The dust bin of a robot vacuum needs a top that seals, opens for emptying, and locks the whole bin into the machine. Datum: machine centre, floor z 0.

- Bin rim: z 72, x ±50, y −25.3 to 114, corner radii 8 in front and 28 behind; wall 2.
- Ledges on the bin's sides at y 12, 12 mm long, stand out about 1 mm, undersides at z 58.
- Seal: a silicone band whose inside runs 5 mm within the bin's outline, z 66 to 71.
- Machine: slots at y 31, 20 mm long, reach out to x ±53.4 in floors whose undersides are at z 42. Finger wells beside them reach x ±70.
- A cover above comes down to z 74.6.

Foam gaskets push the bin up; allow 10 N. Emptying is daily, by hand, and the user should see the dust. Make 50,000 a year.

Plate, snaps and latches are one moulding in clear ABS, so there are no loose springs or pins to lose over a bin.

The plate is 2 mm thick. A step under it centres it in the bin, and a hollow spigot 6 mm deep carries the seal band.

Two latches, 18 mm wide and 1.9 thick, reach down through the slots and hook at z 41.8. They must bend in by 1 mm to pass. Over their 30 mm length that strains the root by 1.5 × 1.9 × 1/30² = 0.3%, low enough for daily use. A pinch in the finger wells frees them and lifts the bin in one movement.

Two shorter snaps, 10 mm wide and 1.2 thick, hold lid to bin under its ledges. Their ends flare out into thumb tabs, so a push up both frees and lifts the lid. Ramps on all four let them close by pressing.

CAD program (FreeCAD, mm):

```python
"""Bin lid."""

import math
import FreeCAD as App
import Part
from FreeCAD import Vector

WALL = 2
BIN_WALL = 2
RIB = 1.2
DRAFT, RIB_DRAFT = 1, 0.75
BIN_X = 50
BIN_FRONT = -25.3
BIN_REAR = 114
BIN_TOP = 72
GRIP_Z = 44
LATCH_Y, LATCH_W, LATCH_T, LATCH_EDGE, LATCH_PLAY = 31, 18, 1.9, 3.4, 0.2  # in line with the two gaskets' combined push
SNAP_Y, SNAP_W, SNAP_L, SNAP_OUT, THUMB_TAB = 12, 10, 14, 2.65, 4.5
SPIGOT_IN = 5
SPIGOT_H = 6


def tan(angle):
    return math.tan(math.radians(angle))


LATCH_Z = GRIP_Z - WALL - LATCH_PLAY
SNAP_Z = BIN_TOP - SNAP_L - LATCH_PLAY


def paired(shape):
    """A shape on the right side together with its mirror image."""
    return shape.fuse(shape.mirror(Vector(0, 0, 0), Vector(1, 0, 0)))


def bin_outline(more=0.0, z=BIN_TOP):
    """The bin's rim."""
    x, front, rear = BIN_X + more, BIN_FRONT - more, BIN_REAR + more
    r_front, r_rear = 8 + more, 28 + more
    up = Vector(0, 0, 1)
    return Part.Wire([
        Part.makeLine(Vector(-x + r_front, front, z), Vector(x - r_front, front, z)),
        Part.makeCircle(r_front, Vector(x - r_front, front + r_front, z), up, 270, 360),
        Part.makeLine(Vector(x, front + r_front, z), Vector(x, rear - r_rear, z)),
        Part.makeCircle(r_rear, Vector(x - r_rear, rear - r_rear, z), up, 0, 90),
        Part.makeLine(Vector(x - r_rear, rear, z), Vector(-x + r_rear, rear, z)),
        Part.makeCircle(r_rear, Vector(-x + r_rear, rear - r_rear, z), up, 90, 180),
        Part.makeLine(Vector(-x, rear - r_rear, z), Vector(-x, front + r_front, z)),
        Part.makeCircle(r_front, Vector(-x + r_front, front + r_front, z), up, 180, 270),
    ])


def drafted(more, start, end, draft):
    """A solid inside the bin's rim that has its size at start and narrows towards end."""
    inset = abs(end - start) * tan(draft)
    return Part.makeLoft([bin_outline(more, start), bin_outline(more - inset, end)], True, True)


def beside_bin(inner, outer, width, y):
    """A block in the lid's plate on each side of the bin, measured outward from its rim."""
    return paired(Part.makeBox(outer - inner, width, BIN_WALL, Vector(BIN_X + inner, y - width / 2, BIN_TOP)))


def arm_taper(width, y):
    """The draft on the narrow sides of the bin lid's latches and snaps."""
    bottom = LATCH_Z - 5
    half = width / 2
    low = half - (BIN_TOP - bottom) * tan(RIB_DRAFT)
    corners = [(y - half, BIN_TOP), (y - low, bottom), (y + low, bottom), (y + half, BIN_TOP)]
    points = [Vector(BIN_X - 1, py, pz) for py, pz in corners]
    return Part.Face(Part.makePolygon(points + points[:1])).extrude(Vector(9, 0, 0))


def make_arms(corners, width, y):
    """A latch or snap on each side, from its profile measured outward from the rim."""
    points = [Vector(BIN_X + x, y - width / 2 - 1, z) for x, z in corners]
    arm = Part.Face(Part.makePolygon(points + points[:1])).extrude(Vector(0, width + 2, 0))
    return paired(arm.common(arm_taper(width, y)))


def make_bin_lid():
    """Two ramped snaps hold it on the bin; a push of about 5 N up under each flared thumb tab frees them and lifts it. Its two long latches
    hold the bin on its gaskets; the pinch that lifts the bin out frees them, and the bin's wall keeps them from bending too far."""
    hook = SNAP_Z
    splay, back, barb = (BIN_TOP - LATCH_Z) * tan(RIB_DRAFT), 0.8 + LATCH_T, LATCH_EDGE + 1
    latch = [(0.8, BIN_TOP), (0.85 + splay, LATCH_Z - 3.5), (2.5, LATCH_Z - 3.5), (barb, LATCH_Z - 0.8),
             (barb, LATCH_Z), (back + splay, LATCH_Z), (back, BIN_TOP)]
    tab = [(1.8, hook - 3.1), (1.8 + THUMB_TAB, hook - 3.1 - THUMB_TAB),
           (SNAP_OUT + 0.2 + THUMB_TAB, hook - 2.1 - THUMB_TAB), (SNAP_OUT + 0.2, hook - 2.1)]
    snap = [(0.2, hook - 0.4), (0.2, hook - 0.9), *tab, (SNAP_OUT, BIN_TOP), (SNAP_OUT - RIB, BIN_TOP),
            (SNAP_OUT - RIB - 0.2, hook + 0.2)]

    lid = Part.Face(bin_outline()).extrude(Vector(0, 0, BIN_WALL))
    lid = lid.fuse(beside_bin(-1, SNAP_OUT, SNAP_W + 6, SNAP_Y))
    lid = lid.fuse(beside_bin(-1, back, LATCH_W, LATCH_Y)).removeSplitter()
    lid = lid.fuse(drafted(-BIN_WALL - 0.15, BIN_TOP, BIN_TOP - 1, 15))  # this step centres it
    lid = lid.fuse(drafted(-SPIGOT_IN, BIN_TOP, BIN_TOP - SPIGOT_H, DRAFT)).removeSplitter()
    lid = lid.cut(drafted(-SPIGOT_IN - RIB, BIN_TOP - SPIGOT_H, BIN_TOP, DRAFT))
    lid = lid.cut(beside_bin(-0.9, SNAP_OUT - RIB, SNAP_W + 0.6, SNAP_Y))
    lid = lid.fuse(make_arms(latch, LATCH_W, LATCH_Y))
    lid = lid.fuse(make_arms(snap, SNAP_W, SNAP_Y))
    return lid.removeSplitter()


result = make_bin_lid()
Part.show(result)
```
